A knitted glove on the sound hand tells a trainer when its middle finger bends. A reed switch sits over the knuckle, and a magnet in front of it. You design the switch's housing.

Datum on the knit's surface, y toward the fingertip. The switch is 3 x 3 x 14, from y = -4 to 10, with its underside at z = 1.8. The magnet's holder starts at y = 13.2. From y = -1 to there the knit must stay free to stretch, so fasten to it only behind that.

The lead arrives from the rear along z = 2.3. Its moulded relief has a neck 3.2 across and 1.4 long, between two collars of 4.6. A tug on the lead must not reach the switch.

It is worn on the hand, so keep it small and smooth, and non-magnetic. 20,000 a year.

The switch has to reach over cloth that I may not touch. So the cover has a foot behind the knuckle and a stalk that carries the switch forward, 1.5 mm above the knit. The stalk ends at y = 12.2, 1 mm short of the magnet's holder.

The foot is a pod 8.5 mm wide and 6 mm high on a flange 16 x 10 x 1 mm. Four 1.5 mm holes in the flange take the stitches; glue would stiffen the knit.

A slot in the rear wall, 3.2 mm wide, drops over the relief's neck. The wall is 1.2 mm thick and stands between the two collars, so a tug goes into the cover and its stitches.

The cover is open underneath, so the switch is laid in and glued. ABS doesn't disturb the magnet's field, and moulds well in 1.2 mm walls. The upper edges are rounded by 1.6 mm.

The part in CadQuery (millimetres):

```python
"""Sensor cover."""

import cadquery as cq

STITCH_D = 1.5
SENSOR = (8.5, 10, 6)
SENSOR_Y = -6
SENSOR_T = 1.2
STALK, STALK_Y, STALK_Z = (6.6, 18, 4.5), 3.2, 1.5  # it holds the reed out over the knuckle, and the knit under it is free to stretch
SENSOR_FLANGE, SENSOR_STITCH = (16, 10), (12.2, 5)  # the cover is sewn to the knit through four holes
RELIEF_D = 4.6
RELIEF_NECK = 3.2


def block(xs, ys, zs):
    return cq.Workplane("XY", origin=(xs[0], ys[0], zs[0])).box(xs[1] - xs[0], ys[1] - ys[0], zs[1] - zs[0], centered=False)


def pod_form(size, inset):
    base, top = [
        cq.Sketch().rect(size[0] - 2 * less, size[1] - 2 * less).vertices().fillet(2.8 - less)
        for less in (inset, inset + 0.2)
    ]
    return (
        cq.Workplane("XY")
        .placeSketch(base, top.moved(cq.Location(cq.Vector(0, 0, size[2] - inset))))
        .loft(ruled=True)
        .faces(">Z")
        .edges()
        .fillet(1.6 - inset)
    )


def sensor_notch():
    """The notch that drops over the neck of the lead's relief."""
    half, top = RELIEF_NECK / 2, (RELIEF_D + RELIEF_NECK) / 2
    return (
        cq.Workplane("XZ", origin=(0, SENSOR_Y - SENSOR[1] / 2 - 8, 0))
        .polyline([(-half - 0.1, -1), (half + 0.1, -1), (half, top), (-half, top)])
        .close()
        .extrude(-10)
    )


def sensor_holes():
    return cq.Workplane("XY", origin=(0, SENSOR_Y, -1)).rarray(*SENSOR_STITCH, 2, 2).circle(STITCH_D / 2).extrude(2)


def sensor_form(inset):
    pod = pod_form(SENSOR, inset).translate((0, SENSOR_Y, 0))
    return pod.union(pod_form(STALK, inset).translate((0, STALK_Y, STALK_Z)))


def stalk_step():
    """All under the stalk; the flange and the pod's front wall are open there."""
    return block((-STALK[0] / 2 - 0.1, STALK[0] / 2 + 0.1), (SENSOR_Y + SENSOR[1] / 2 - 3, STALK_Y + STALK[1]), (-1, STALK_Z))


cover = (
    cq.Workplane("XY", origin=(0, SENSOR_Y, 0))  # flange for the stitches, behind the knuckle only
    .box(*SENSOR_FLANGE, 1, centered=(True, True, False))
    .edges("|Z")
    .fillet(2)
    .union(sensor_form(0))
    .cut(sensor_form(SENSOR_T))
    .cut(stalk_step())
    .cut(sensor_notch())
    .cut(sensor_holes())
)

result = cover
```
